This removable cover lies under a floor robot's brush roller. Datum: x left, y rear, z from the floor.

- Roller: 45 mm across its vanes, axis at y -35, z 22.5, from x -87 to 80. Its end bearing cap, at x -93, has a 14 mm spigot to be held up from below.
- Housing: rim at z 11, from x -93.4 to 83. Rear ledge: edge at y -6.4, top at z 13. End lugs at y -56.5, tops at z 21, standing out 2 mm. A pocket in the left end wall, x 80.6 to 83, y -52 to -48, 4.3 mm deep, can locate the guard.
- Throat: in the middle of the housing's rear, x -25.7 to 25.7, open down to the rim as far back as y 0. Dirt leaves through it, and the guard closes it from below.
- Gear case: on the housing's left end, x 83 to 98, 35.6 mm round about the roller's axis, so down to z 4.7. The guard covers it.
- Opening in the robot's belly: 212 x 68.6, from y -63.6 to 5.
- Roller and guard tilt together about y 22, z 41. Released, the guard must ride on the floor with the vanes 1.3 mm into it.
- Opens by hand, without tools. Grit and hair.
- 200,000 a year.

The guard is a shallow tray with a 1.6 mm floor, moulded in ABS, which is springy enough for latches in one piece with it.

The mouth is 172 x 27 mm. At the floor's inner face the vanes reach 13.6 mm from the axis, so the mouth flares there to over 14.5.

Four skids end 0.8 mm above the floor at y -13, 35 mm from the pivot. When they land, the roller, 57 mm from the pivot, has sunk by 0.8 x 57 / 35 = 1.3 mm.

Two long blades, 2.6 mm thick, hook over the rear ledge with 1.5 mm barbs. Bending one clear over about 28 mm strains it by 3 x 2.6 x 1.5 / (2 x 28²) = 0.75 percent. Finger wells give access to them. Two smaller hooks in front let go to a pull. Windows in the floor let the mould form every barb without slides.

A post holds up the bearing cap, and a tongue enters the housing's pocket.

Under the gear case a plain floor would have only 4.7 - 4.6 = 0.1 mm of room, less than the mouldings vary. So its inner face is sunk by 0.4 mm there, from the end wall to x 99 and from y -40 to -30; that gives 0.5 mm of room and leaves 1.2 mm of floor. The groove under the left end wall runs right beside it and would leave only 1.2 - 0.4 = 0.8 mm between them, so the groove is left out from y -42 to -28.

The part in CadQuery (millimetres):

```python
"""Roller guard."""

from math import radians, sqrt, tan
import cadquery as cq

THIN = 1.8
DRAFT = 1
TALL_DRAFT = 0.6
ROLLER_Y = -35
ROLLER_Z = 22.5
CHAMBER_ENDS = (-91, 80.6)
ROLLER_PLATE_X = 83
HOUSING_RIM = 11
THROAT_W = 44
SEAL_W = 5.5
THROAT_HALF = THROAT_W / 2 + SEAL_W - THIN
GUARD, GUARD_Z, SKID_Z, MOUTH, LATCH = (-105, -61, 105, 3), 3, 0.8, (-91, -48.5, 81, -21.5), (28, 61)
SKIDS = [(x, -13) for x in (-78, -23, 15, 70)]
LATCH_Y, LATCH_THICK, BARB, BARB_W, TONGUE_YS = -6.2, 2.6, 1.5, 7, (-52, -48)


def rect(x0, y0, x1, y1, r=0, z=0):
    """A rectangle between two corners at height z, its corners rounded by r."""
    if not r:
        return cq.Workplane("XY", origin=((x0 + x1) / 2, (y0 + y1) / 2, z)).rect(x1 - x0, y1 - y0)
    d = r * (1 - sqrt(0.5))
    return (
        cq.Workplane("XY", origin=(0, 0, z))
        .moveTo(x0, y0 + r)
        .threePointArc((x0 + d, y0 + d), (x0 + r, y0))
        .lineTo(x1 - r, y0)
        .threePointArc((x1 - d, y0 + d), (x1, y0 + r))
        .lineTo(x1, y1 - r)
        .threePointArc((x1 - d, y1 - d), (x1 - r, y1))
        .lineTo(x0 + r, y1)
        .threePointArc((x0 + d, y1 - d), (x0, y1 - r))
        .close()
    )


def prism(corners, z0, z1, draft=DRAFT):
    """An extrusion that has the rectangle's size at z0 and narrows toward z1."""
    return rect(*corners, z=z0).extrude(z1 - z0, taper=draft)


def blend(lower, z0, upper, z1):
    return cq.Workplane(obj=cq.Solid.makeLoft([rect(*lower, z=z0).val(), rect(*upper, z=z1).val()], True))


def profile(points):
    """An outline in (x, z), extruded along y."""
    return cq.Workplane("XZ").polyline(points).close().extrude(70, both=True)


def place(body, x, y, angle):
    return body.rotate((0, 0, 0), (0, 0, 1), angle).translate((x, y, 0))


SIDES = (1, -1)  # left, right


def across(side, x0, y0, x1, y1):
    """A rectangle on the left side, or its mirror image on the right."""
    return min(side * x0, side * x1), y0, max(side * x0, side * x1), y1


HOUSING_ENDS = (CHAMBER_ENDS[0] - 2.4, ROLLER_PLATE_X)
CATCH_TOP, DETENT_TOP, DETENT_Y = HOUSING_RIM + 2, HOUSING_RIM + 10, ROLLER_Y - 21.5


def guard_hooks():
    """Each hook: its frame (x, y, angle) with x toward the barb, its extent along y, the height of its catch, the ramp under its barb, its thickness and its barb.
    The two rear ones end long blades that a finger pushes back; the two in front are detents, which let go to a pull."""
    latches = [((0, LATCH_Y, 270), sorted(s * x for x in (LATCH[1] - BARB_W, LATCH[1])), CATCH_TOP + 0.2, 0, LATCH_THICK, BARB) for s in SIDES]
    return latches + [((x, DETENT_Y, angle), (-2.5, 2.5), DETENT_TOP, 30, 1.6, 0.8) for x, angle in ((HOUSING_ENDS[0] - 2.2, 0), (HOUSING_ENDS[1] + 2.2, 180))]


def hook_windows():
    """The openings in the floor through which the mould reaches under each barb."""
    windows = []
    for frame, (a, b), top, ramp, *sizes in guard_hooks():
        slope = tan(radians(ramp))
        roof = profile([(-1, 0), (5, 0), (5, top + 5 * slope), (-1, top - slope)])
        window = prism((-0.2, a - 0.5, 3.2, b + 0.5), GUARD_Z - 1, top + 4, TALL_DRAFT).intersect(roof)
        windows.append(place(window, *frame))
    return windows


def finger_wells(wall=0.0):
    """The hollows in front of the latches."""
    x0, x1, back = LATCH[1] - 17 - wall, LATCH[1] + 1.9 + wall, -9 - wall * 0.4
    return [
        blend(across(s, x0, -15.6 - wall, x1, back), GUARD_Z + wall, across(s, x0 + 1, -11.6 - wall * 0.7, x1 - 1, back - 0.1), HOUSING_RIM - 1.6 + wall)
        for s in SIDES
    ]


def guard_tray(t):
    x0, y0, x1, y1 = GUARD
    foot = (x0 + 4.5 + t / 2, y0 + 10.5 + t / 4, x1 - 4.5 - t / 2, y1 - 2.5 - t / 2, 8)
    brim = (x0 + t, y0 + 1.6 * t, x1 - t, y1 - t, 12 - t)
    return blend(foot, GUARD_Z + t, brim, HOUSING_RIM)


def hook(top, t, barb):
    return profile([
        (-0.2 - t, GUARD_Z),
        (barb + 0.2, GUARD_Z),
        (barb + 0.2, top + 1),
        (-0.2, top + 1.7 + 1.8 * barb),
        (0.05 - t, top + 1.7 + 1.8 * barb),
        (-0.2 - t, floor),
    ])


floor, face = GUARD_Z + 1.6, LATCH_Y + 0.2
within = guard_tray(0).union(prism(GUARD, HOUSING_RIM, 30, 0)).translate((0, 0, 0.8))
x0, y0, x1, y1 = MOUTH

guard = guard_tray(0).cut(guard_tray(1.6))
guard = guard.cut(prism((HOUSING_ENDS[1] - 0.1, ROLLER_Y - 5, 99, ROLLER_Y + 5), floor, floor - 0.4))  # clears the gear case by 0.5 mm

# walls that close the chamber; the post that carries the end cap and the tongue at the other end locate the guard
for wall in (
    (HOUSING_ENDS[0], -11.3, -THROAT_HALF, -9.6),
    (THROAT_HALF, -11.3, HOUSING_ENDS[1], -9.6),
    (HOUSING_ENDS[0], -52.2, CHAMBER_ENDS[0] - 0.3, -9.6),
    (x1 + 0.3, -52.2, HOUSING_ENDS[1] - 0.1, -9.6),
):
    guard = guard.union(prism(wall, floor, HOUSING_RIM))
guard = guard.union(prism((HOUSING_ENDS[0], ROLLER_Y - 7.15, CHAMBER_ENDS[0] - 0.4, ROLLER_Y + 7.15), floor, ROLLER_Z - 7.05))
guard = guard.union(prism((x1 + 0.45, TONGUE_YS[0], HOUSING_ENDS[1] - 0.25, TONGUE_YS[1]), HOUSING_RIM, HOUSING_RIM + 4))
for well in finger_wells(1.6):
    guard = guard.union(well)
for well in finger_wells():
    guard = guard.cut(well)

# hooks; each blade is rooted in a cross rib, is free of the floor, and has a lip to pull by
for s in SIDES:
    guard = guard.union(prism(across(s, LATCH[0], face, LATCH[1] - 1, face + LATCH_THICK), floor, HOUSING_RIM - 0.3, TALL_DRAFT))
for frame, (a, b), top, ramp, t, barb in guard_hooks():
    body = hook(top, t, barb).intersect(prism((-4, a, 4, b), GUARD_Z, 30, TALL_DRAFT))
    guard = guard.union(place(body, *frame).intersect(within))
for s in SIDES:
    guard = guard.union(prism(across(s, LATCH[0] - 0.4, -10, LATCH[0] + 1.7, 0.6), floor, HOUSING_RIM - 0.6))
for window in hook_windows():
    guard = guard.cut(window)
root, end, lip = LATCH[0] + 2, LATCH[1] + 1.9, LATCH[1] - 17
slit = [
    (root, face), (root, face - 1.6), (lip, face - 1.6), (lip, -9.4), (end, -9.4), (end, -0.9), (root, -0.9),
    (root, face + LATCH_THICK), (LATCH[1], face + LATCH_THICK), (LATCH[1], face),
    (LATCH[1] - BARB_W - 0.5, face), (LATCH[1] - BARB_W - 0.5, face - 1.4), (lip + 1.6, face - 1.4), (lip + 1.6, face),
]
through = floor + 0.01 - (GUARD_Z - 1)
for s in SIDES:
    guard = guard.cut(cq.Workplane("XY", origin=(0, 0, GUARD_Z - 1)).polyline([(s * x, y) for x, y in slit]).close().extrude(through))

# the mouth, flared inside to clear the vanes; grooves 0.4 mm deep in the front ramp and at both ends, the left one broken beside the sunk floor, and the skids that ride on the floor
guard = guard.cut(rect(*MOUTH, 1, z=GUARD_Z - 1).extrude(through))
flare = blend((*MOUTH, 1), GUARD_Z + 0.8, (x0, y0 - 1.1, x1, y1 + 1.4, 1), floor + 0.01)
front = prism((x0 - 5, y0 - 5, x1 + 5, ROLLER_Y), GUARD_Z - 1, HOUSING_RIM, 0)
guard = guard.cut(flare.intersect(front))
guard = guard.cut(flare.mirror("YZ", ((x0 + x1) / 2, 0, 0)).cut(front))
grooves = [(x - 0.5, y0 - 9, x + 0.5, y0 - 1.5) for x in (-61, -31, -4.5, 22, 52)]
grooves += [(x - 0.5, a, x + 0.5, b) for x, a, b in ((x0 - 1.4, y0 - 4, 0), (x1 + 1.4, y0 - 4, ROLLER_Y - 7), (x1 + 1.4, ROLLER_Y + 7, 0))]
above = guard_tray(0).translate((0, 0, 0.4))
for groove in grooves:
    guard = guard.cut(prism(groove, GUARD_Z - 1, HOUSING_RIM, 0).cut(above))
skids = (
    cq.Workplane("XY", origin=(0, 0, GUARD_Z))
    .pushPoints(SKIDS)
    .placeSketch(cq.Sketch().rect(8, 6).vertices().fillet(1))
    .extrude(SKID_Z - GUARD_Z, taper=20)
)
guard = guard.union(skids)

result = guard
```
